- Carries oil from one hydraulic motor to a second one beside it; both drive the rotation of an excavator grapple in parallel.
- Ends: two cutting-ring fittings for 16 mm tube, facing each other on one line. Their mouths are 200.3 mm apart and each socket is 14 mm deep.
- The motors are bolted to the same plate, so the ends don't move. The fittings are banjos: they go onto the tube first, and their hollow bolts then fix them to the motors.
- Flow up to 40 l/min, pressure up to 250 bar, in either direction.
- It sits inside a housing that dust and some water can enter.
- Needed: 300 a year.

Both ends are fixed and in line, so a straight rigid tube does the job and a hose would only need room to bend. I saw it from steel hydraulic tube to 228.3 mm, the gap plus both sockets.

The fittings set the 16 mm outside; the wall is mine to choose. At 2 mm the bore is 12 mm. Oil then runs at 667 cm³/s over 1.13 cm², or 5.9 m/s, and 250 bar stresses the wall with 25 × 12 / (2 × 2) = 75 MPa. The cutting rings bite into the plain outside, so the ends get no thread or flare. Tumbling takes off the saw's burrs, which would otherwise end up in the motor. Zinc plating keeps off rust.

The part in CadQuery (millimetres):

```python
"""Motor pipe."""

import math
import cadquery as cq

MODULE = 6
RING_TEETH = 83
PINION_TEETH = 16
MOTOR_ANGLES = (135, 225)
PIPE_D = 16
PIPE_WALL = 2
BANJO_REACH = 42  # reach of the nose
PIPE_SOCKET = 14


def polar(radius, angle, centre=(0, 0)):
    return (centre[0] + radius * math.cos(math.radians(angle)), centre[1] + radius * math.sin(math.radians(angle)))


MOTOR_R = MODULE * (RING_TEETH - PINION_TEETH) / 2
MOTORS = [polar(MOTOR_R, angle) for angle in MOTOR_ANGLES]
MOTOR_PIPE_L = round(math.dist(*MOTORS) - 2 * (BANJO_REACH - PIPE_SOCKET), 2)

pipe = (
    cq.Workplane("XY")
    .circle(PIPE_D / 2)
    .circle(PIPE_D / 2 - PIPE_WALL)
    .extrude(MOTOR_PIPE_L)
)

result = pipe
```
